Six hen's eggs should stand upright in a refrigerator's door basket without rolling when the door is swung. Please design the loose insert that holds them. An egg is up to 45 mm across and 58 mm tall, and weighs about 60 g. The flat floor of the basket measures 435 x 69 mm, with bevelled edges rising round it; the basket is 72 mm deep inside. The insert simply stands on that floor, and may take up at most 320 mm of the basket's length, so that jars fit beside it. People lift it out full, carry it to the table and wash it by hand. It lives at 3 to 5 °C. We need one for each refrigerator, 100,000 a year.

The eggs hang by their lower flanks in round holes, so the tray is a raised deck on a skirt, open underneath. Six 36 mm holes stand in one row at 48 mm pitch, which leaves 3 mm between the largest eggs. An egg 45 mm across sinks about 12 mm into its hole; with the deck 25 mm high its tip stays some 13 mm off the basket's floor.

The tray is 300 x 60 mm, so it stands on the flat floor and leaves 135 mm of the basket free. Its corners are rounded 12 mm.

Six eggs weigh only 0.36 kg, so 2 mm walls in HIPS are ample. It is injection-moulded. The skirt tapers 1 degree and the holes go straight through, so a plain two-part mould makes it. The upper edge is bevelled, which is kinder to the hand.

CAD program (CadQuery, mm):

```python
"""Egg tray."""

import cadquery as cq

WALL = 2
DRAFT = 1
EGG_TRAY = (300, 60, 25)


def drafted(length, width, height, radius, edge):
    """A rounded block raised from z = 0, narrowing by the draft; its far edge is bevelled."""
    plan = cq.Sketch().rect(length, width).vertices().fillet(radius)
    return (
        cq.Workplane("XY")
        .placeSketch(plan)
        .extrude(height, taper=DRAFT)
        .faces(">Z")
        .edges()
        .chamfer(edge)
    )


length, width, height = EGG_TRAY
body = drafted(length, width, height, 12, 5)
room = drafted(length - 2 * WALL, width - 2 * WALL, height - WALL, 12 - WALL, 5 - 0.6 * WALL)
cups = cq.Workplane("XY").rarray(48, 1, 6, 1).circle(18).extrude(height)

result = body.cut(room).cut(cups)
```
